The rear of a stainless wafer bowl is held in its frame at two points. This small bracket, one at each point, links the bowl to the frame.

- The bowl is a 2 mm shell of 316L, 384 mm outside. It is electropolished after everything on it has been joined.
- Behind the bracket stands a frame plate, 6 mm thick and square to the bowl's axis. It has M6 threads 208 mm from that axis, at 135° to each side of the top.
- The screws go in from the front. The welded frame and bowl don't meet exactly, so the joint needs 2 mm of adjustment each way.
- With its door and fittings, the bowl weighs under 30 kg. If the two brackets carried all of it, each would take 30 × 9.81 / 2 = 147 N.
- Splashes of deionized water are possible.
- 240 a year.

The bracket joins a thin round shell to a flat plate, so it is a flat lug that stands on the shell and lies against the frame. It is laser-cut from 316L like the bowl, since it is welded to it and goes through the same electropolishing. Tumbling first takes off the sharp edges.

Its foot is cut to the shell's 192 mm radius and is 40 mm wide, so the weld follows a close joint and spreads the load along the 2 mm sheet. With the screw 16 mm from the shell, 147 N stresses the foot by 147 × 16 / (6 × 40² / 6) = 1.5 N/mm². Strength therefore doesn't decide the size.

The hole is 10 mm, which leaves the M6 screw (10 − 6) / 2 = 2 mm each way for adjustment. A 7 mm hole would leave only 0.5 mm, 1.5 mm less than the joint needs. A washer 18 mm wide and 1.6 mm thick covers the hole in every position. Under it and the 6 mm lug, an M6 × 16 screw still has 16 − 1.6 − 6 = 8.4 mm left, which fills the frame plate's 6 mm thread. The outline is symmetrical, so one shape serves left and right.

The model, in CadQuery:

```python
"""Bowl lug.

The origin is on the screw's axis, in the face that lies against the frame plate.
The bowl's axis is 208 mm from it, toward -Y.
"""

import cadquery as cq

BOWL_D = 380
BOWL_WALL = 2
BOWL_R = BOWL_D / 2 + BOWL_WALL
BOWL_LUG_R = 208
BOWL_LUG_HALF = [(20, -30), (20, -8), (13, 13)]
WEB_T = 6


def symmetric(half):
    return half + [(-x, y) for x, y in reversed(half)]


bowl = cq.Workplane("XY").center(0, -BOWL_LUG_R).circle(BOWL_R).extrude(WEB_T)

lug = (
    cq.Workplane("XY")
    .polyline(symmetric(BOWL_LUG_HALF))
    .close()
    .extrude(WEB_T)
    .edges("|Z")
    .fillet(5)
    .cut(bowl)
    .faces(">Z")
    .workplane(origin=(0, 0, 0))
    .hole(10)  # leaves the M6 screw 2 mm each way
)

result = lug
```
